- Task: hold a robot's motor driver above its front casters, which rise and fall with the suspension.
- Datum: X forward and Y left from the robot's centre, Z from the floor.
- It stands on a fixed 20 mm square axle, X = 80 to 100, whose top is at Z = 97. The axle has M6 threads at X = 90, Y = ±22.
- The driver weighs 0.45 kg. Its base is at Z = 122, with M4 fixing holes at X = 138 and 162, Y = ±71.
- Between X = 120 and 180 the caster mounts rise to Z = 114 from Y = ±52 to ±93, and to Z = 122 beyond. The tips of their screws reach Z = 116 at X = 169, Y = ±60.5.
- Load: plugs are pushed in from above with about 50 N.
- Indoor and dry. One per robot, 1,000 a year.

The axle is the nearest fixed seat, but the driver sits 60 mm ahead of it and 25 mm higher. A strip with two opposite bends makes that step, in 3 mm 5052 sheet, laser-cut and folded.

The foot lies on the axle and takes two M6 screws. The web rises at X = 110, ahead of the screw heads. The foot and web are 90 mm wide, and so is the seat's root. The seat widens to 158 mm only between X = 130 and 170, where the driver's fixings are. Its underside is at Z = 119, which leaves 5 mm over the caster mounts at the top of their travel, 3 mm over the tips of their screws, and 3 mm under the nuts.

Four M4 clinch nuts in 5.4 mm holes let the driver be screwed down from above, as nobody can reach a loose nut over the casters. A 50 N push at X = 150 bends the sheet most where the foot leaves the axle, at X = 100, with 2,500 N mm, or 19 MPa.

The part in build123d (millimetres):

```python
"""Driver bracket. Stands on the pivot axle, and holds the motor driver above the front casters' travel."""

from build123d import *

SIDES = (1, -1)  # left, right
CLEAR = {3: 3.4, 4: 4.5, 5: 5.5, 6: 6.6}  # ISO 273 medium
CLINCH_HOLE = {4: 5.4, 5: 6.4}
BODY_R = 250
PLATE_Z = 51
PLATE_T = 4
FLOOR_Z = PLATE_Z + PLATE_T
KEEL = (15, 25)
KEEL_Y = 22
KEEL_NOTCH = 3
PIVOT_X = 90
PIVOT_BAR = 20
PIVOT_Z = FLOOR_Z + KEEL[1] - KEEL_NOTCH + PIVOT_BAR / 2
DRIVER_X = 150
DRIVER_Z = 122
DRIVER_HOLES = (24, 142)
DRIVER_SHEET, DRIVER_WEB_X, DRIVER_WEB_W, DRIVER_MARGIN = 3, 110, 90, 8


def grid(pitch, x=0, y=0):
    """The four corners of a hole pattern about (x, y)."""
    return [(x + k * pitch[0] / 2, y + s * pitch[1] / 2) for k in SIDES for s in SIDES]


def nearest(sketch, point):
    return sketch.vertices().sort_by_distance(Vector(point))[0]


def bent_section(plane, t, *points):
    """Sheet t thick, to the left of the line through the points, bent at an inside radius of t."""
    face = [Vector(p) for p in points]
    lefts = [(b - a).normalized().rotate(Axis.Z, 90) for a, b in zip(face, face[1:])]
    back = [p + (m + n) * (t / (1 + m.dot(n))) for p, m, n in zip(face, lefts[:1] + lefts, lefts + lefts[-1:])]
    with BuildSketch(plane) as section:
        Polygon(*face, *back[::-1], align=None)
        for p, q, m, n in zip(face[1:], back[1:], lefts, lefts[1:]):
            outer, inner = (p, q) if m.cross(n).Z > 0 else (q, p)
            fillet(nearest(section, inner), t)
            fillet(nearest(section, outer), 2 * t)
    return section.sketch


def circles(plane, d, points):
    with BuildSketch(plane) as pattern:
        with Locations(*points):
            Circle(d / 2)
    return pattern.sketch


def pierce(d, points, plane=Plane.XY):
    """Holes right through the piece in hand."""
    extrude(circles(plane, d, points), amount=2 * BODY_R, both=True, mode=Mode.SUBTRACT)


def block(xs, ys, zs, mode=Mode.ADD):
    with Locations(tuple(sum(span) / 2 for span in (xs, ys, zs))):
        Box(*(abs(b - a) for a, b in (xs, ys, zs)), mode=mode)


PIVOT_SCREWS = [(PIVOT_X, s * KEEL_Y) for s in SIDES]

foot, seat = PIVOT_Z + PIVOT_BAR / 2, DRIVER_Z - DRIVER_SHEET
reach, wing = (pitch / 2 + DRIVER_MARGIN for pitch in DRIVER_HOLES)
with BuildPart() as bracket:
    extrude(bent_section(Plane.XZ, DRIVER_SHEET, (PIVOT_X - PIVOT_BAR / 2, foot), (DRIVER_WEB_X, foot), (DRIVER_WEB_X, seat), (DRIVER_X, seat)), amount=DRIVER_WEB_W / 2, both=True)
    block((DRIVER_X - reach, DRIVER_X + reach), (-wing, wing), (seat, DRIVER_Z))
    pierce(CLEAR[6], PIVOT_SCREWS)
    pierce(CLINCH_HOLE[4], grid(DRIVER_HOLES, DRIVER_X))

result = bracket.part
```
